In a rope robot's drive box, a 185 g battery of 76 × 35 × 36 mm must sit firmly through every swing yet slide out endways toward −x, through a window in the end wall, and loose leads must be kept off the turning drive; three a year. From the drive's axis (x along it from the box's middle, y to the rear, z up): four M3 standoffs end at z = −26.5, on 40 × 20 mm about x = −38, y = −44.5; the drive is 46 mm across, and 49.4 over a ring of screw heads at x = −78.5; floor lugs rise to z = −25.5 within 6 mm of y = 0, 10 mm long about x = −39 and 0 and from x = −73 to the end wall at x = −89, with screw heads before them out to y = −9. Leads run under the drive and up behind it, where a circuit board covers everything beyond x = −15 at z = −9.5.

Holding the pack and guarding the leads meet at the same floor, so one printed ASA piece does both.

The tray has a 3 mm floor, 2 mm walls and a 7 mm rim, and is open toward −x. A 12 mm gap in the closed end lets a strap pass round pack and tray. Four countersunk holes match the standoffs.

From the tray's rear wall a guard 1.25 mm thick runs on under the drive, 2.25 mm from its surface. It climbs at 45°, which prints without support, to a wall at y = 28. The wall reaches z = 22 from x = −88 to −17. Beyond that it stops at z = −16, under the circuit board.

The floor lugs stand higher than the guard's underside, so it has an opening of 11 × 19 mm over the lug at x = −39. The openings over the other two lugs run out at the guard's ends.

CAD program (CadQuery, mm):

```python
"""Battery tray. Origin on its underside, below the pack's middle: x = -38, y = -44.5, z = -26.5 from the brief's datum; axes alike."""

import math
import cadquery as cq

CLEAR = {3: 3.4, 4: 4.5, 6: 6.6}
SINK_D = 6.72
SEAM_XS = [39 * k for k in range(-2, 3)]
STRAP_W = 10
PACK, PACK_AT, PACK_PITCH, PACK_FLOOR, PACK_WALL = (76, 35, 36), (-38, -44.5), (40, 20), 3, 2  # in line with the end wall's window, through which the pack slides out toward -x
PACK_Z = -26.5
PACK_RIM = 7
GUARD_T, GUARD_X, GUARD_KNEE, GUARD_Y, GUARD_TOP, GUARD_SILL, LUG_ROOM = 1.25, (-88, -17), 14, 28, 22, -16, (11, 19)
UP = (True, True, False)


def guard_section(top):
    """Across the box: a floor under the drive's drum, a slope, and with a top above the slope's end, a wall."""
    front, slope = PACK_AT[1] + PACK[1] / 2 + PACK_WALL, GUARD_T * math.tan(math.radians(22.5))
    rise = min(top - PACK_Z, GUARD_Y - GUARD_KNEE)
    y, z = GUARD_KNEE + rise, PACK_Z + rise
    end = [(y, top), (y - GUARD_T, top), (y - GUARD_T, z + slope)] if top > z else [(y - GUARD_T - slope, top)]
    return [(front, PACK_Z), (GUARD_KNEE, PACK_Z), (y, z), *end, (GUARD_KNEE - slope, PACK_Z + GUARD_T), (front, PACK_Z + GUARD_T)]


length, width = PACK[:2]
in_box = (-PACK_AT[0], -PACK_AT[1], -PACK_Z)

tray = (
    cq.Workplane("XY")
    .box(length + PACK_WALL, width + 1 + 2 * PACK_WALL, PACK_FLOOR + PACK_RIM, centered=UP)
    .translate((PACK_WALL / 2, 0, 0))
)
tray = tray.cut(cq.Workplane("XY", origin=(0, 0, PACK_FLOOR)).box(length, width + 1, PACK_RIM, centered=UP))
tray = tray.cut(  # way for the strap
    cq.Workplane("XY", origin=(length / 2 + PACK_WALL / 2, 0, 0))
    .box(PACK_WALL, STRAP_W + 2, PACK_FLOOR + PACK_RIM, centered=UP)
)

for top, end in ((GUARD_TOP, GUARD_X[1]), (GUARD_SILL, PACK_AT[0] + length / 2 + PACK_WALL)):  # low where the circuit board lies
    guard = (
        cq.Workplane("YZ", origin=(GUARD_X[0], 0, 0))
        .polyline(guard_section(top))
        .close()
        .extrude(end - GUARD_X[0])
    )
    tray = tray.union(guard.translate(in_box))

rooms = (  # rooms of the floor's lugs and screws
    cq.Workplane("XY", origin=(in_box[0], in_box[1], 0))
    .pushPoints([(x, 0) for x in SEAM_XS[1:3]])
    .rect(*LUG_ROOM)
    .moveTo(SEAM_XS[0] - LUG_ROOM[0] / 2, 0)
    .rect(2 * LUG_ROOM[0], LUG_ROOM[1])
    .extrude(GUARD_T)
)
tray = tray.cut(rooms)

result = (
    tray.copyWorkplane(cq.Workplane("XY", origin=(0, 0, PACK_FLOOR)))
    .rarray(*PACK_PITCH, 2, 2)
    .cskHole(CLEAR[3], SINK_D, 90)
)
```
